- Squeezes a slotted hub on to a plain 24 mm motor shaft, so that friction carries the torque. Datum: the hub's open end.
- Hub: 27.95 mm outside for the first 14 mm, wall 2 mm, four slots 1.5 mm wide and 21 mm long at 90°. A 36 mm collar starts at 17 mm.
- Hub hole: 3.4 mm, 7 mm from the end, centred on one slot, open to the motor shaft.
- Tool access: a 16 mm side hole, its axis 7 mm from the datum and passing 20 mm from the hub's axis.
- Room: a 96 mm round chamber.
- Torque: 46 Nm at an emergency stop; up to 5,000 rpm.
- When slack, it must stay on the hub and turn with it, so that the tool finds it again.
- 400 a year.

The side hole points at a tangent, so the ring closes with a screw lying 20 mm off the axis. An M6 x 20 of class 12.9 at 16 Nm pulls about 15 kN. The grip is estimated at 70 Nm against the 46 Nm needed, still to be tested.

The ring is 42CrMo4, turned to 54 mm outside and 28 mm bore, and blackened. Its 14 mm width covers the hub's whole clamping land, with the screw in the middle. A 1.5 mm slit lies over one of the hub's slots. The counterbore gives the screw head a flat seat 10 mm from the slit's centre, and the thread beyond the slit engages about 9 mm.

Opposite the slit, a 3 mm hole takes a spring pin that reaches loosely into the hub, so the slack ring stays on and turns with it. A flat on that side, 24.5 mm from the axis, helps the balance at speed.

CAD program (build123d, mm):

```python
"""Clamp ring. Z = 0 is the middle of its width; the hub's open end lies at z = -7."""

from build123d import *

SPRING_PIN_D = 3
M6 = 6
M6_HOLE = 6.6
M6_COUNTERBORE = 11
EDGE = 0.5
PLUG_Y = 20
HUB_D = 28
CLAMP_OD = 54
CLAMP_H = 14
SLIT_W = 1.5
CLAMP_SEAT = 10
BALANCE_FLAT = 24.5
STANDING = (Align.CENTER, Align.CENTER, Align.MIN)


def boss(d, start, end, mode=Mode.ADD):
    with Locations((0, 0, start)):
        Cylinder(d / 2, end - start, align=STANDING, mode=mode)


def bore(d, start, end):
    boss(d, start, end, Mode.SUBTRACT)


with BuildPart() as clamp:
    Cylinder(CLAMP_OD / 2, CLAMP_H)
    Hole(HUB_D / 2)
    chamfer(clamp.edges().filter_by(GeomType.CIRCLE), EDGE)
    split(bisect_by=Plane.XZ.offset(BALANCE_FLAT), keep=Keep.BOTTOM)
    Box(SLIT_W, CLAMP_OD, CLAMP_H, align=(Align.CENTER, Align.MIN, Align.CENTER), mode=Mode.SUBTRACT)
    with Locations(Location((0, PLUG_Y, 0), (0, 90, 0))):
        bore(M6, -CLAMP_OD, 0)
        bore(M6_HOLE, 0, CLAMP_SEAT)
        bore(M6_COUNTERBORE, CLAMP_SEAT, CLAMP_OD)
    with Locations(Rot(90, 0, 0)):  # a pin keeps the slack ring on the hub, its slit over a slot
        bore(SPRING_PIN_D, 0, CLAMP_OD)

result = clamp.part
```
